Three of these go into each magnetic sheet gripper, 2,400 a year, to lead the flux of two magnets down into the sheet. With the sole of the gripper's pad as datum, the pole face lies at 0.2 mm; the strip is bonded in a slot 2.7 mm wide and 23 mm long, whose roof at 4 mm height is open over the middle 18.2 mm and, for the pad's lips, over the last 1.3 mm at each end, which leaves 1.1 mm of roof on either side; a 1.5 mm cross pin passes at 2.45 mm; magnets 15 mm long and 2 mm thick come down on both sides to 4.2 mm, centred 2.81 mm from the strip's middle, and must not touch it; and their carrier stops at 9.2 mm. The strip bears about 42 N of pull, and is pushed upward when the gripper lands on a sheet, among oil and steel dust.

Flux and a firm seat decide the shape: a long foot with a narrower tongue on it, laser-cut from 2.5 mm mild steel S235 and nickel-plated.

- The foot is 23 mm long and fills the slot. Its shoulders at 4 mm meet the roof, so landing blows go into metal and not into the glue.
- The tongue is 17.6 mm long, 0.3 mm clear of the opening at each end. It rises to 8.7 mm, which leaves 0.5 mm under the carrier and 4.5 mm beside the lowered magnets.
- At 2.5 mm thick, the strip stands 0.56 mm clear of each magnet. Two magnets offer it more flux than it can carry (2 x 0.83 T x 4.5 / 2.5 = 3 T), so it runs saturated and small differences between magnets matter little.
- The 2 mm hole clears the pin, so that the shoulders set the height.
- Corners cut back by 0.4 mm lead the strip into its slot.
- The blank has 0.2 mm of stock on the pole face, which lies at 0 mm until it is ground. Laser cutting can leave the gripper's five pole faces uneven by 0.1 mm, and 0.1 mm of air under them in place of 0.03 mm takes the whole grip from 167 N to 115 N. So once the strips are bonded, the five faces are ground together to their 0.2 mm height, and oiled, since grinding takes off the nickel. It also brings the cut on the foot's lower corners from 0.6 mm down to 0.4 mm. The designer of the two outer strips is asked for the same 0.2 mm of stock.

CAD program (CadQuery, mm):

```python
"""Inner pole strip."""

import cadquery as cq

FOOTPRINT = 23
INNER_T = 2.5
INNER_TONGUE = 17.6
POLE_Z = 0.2  # the sheet squeezes the pad this far, and then lies on the poles
POLE_STOCK = 0.2  # ground off once the five strips are bonded
STRIP_SHOULDER = 4  # seats on the roof of its slot
STRIP_TOP = 8.7
STRIP_LEAD = 0.4
PIN_Z = 2.45
STRIP_HOLE = 2


def strip_outline(length, tongue, stock=0):
    """Foot and tongue as (y, z) corners, with lead-ins at both ends; stock lies on the pole face."""
    half = [(length / 2 - STRIP_LEAD - stock, POLE_Z - stock), (length / 2, POLE_Z + STRIP_LEAD), (length / 2, STRIP_SHOULDER),
            (tongue / 2, STRIP_SHOULDER), (tongue / 2, STRIP_TOP - STRIP_LEAD), (tongue / 2 - STRIP_LEAD, STRIP_TOP)]
    return half + [(-y, z) for y, z in half[::-1]]


thickness = INNER_T
length = FOOTPRINT
tongue = INNER_TONGUE

result = (
    cq.Workplane("YZ")
    .polyline(strip_outline(length, tongue, POLE_STOCK))
    .close()
    .moveTo(0, PIN_Z)
    .circle(STRIP_HOLE / 2)
    .extrude(thickness / 2, both=True)
)
```
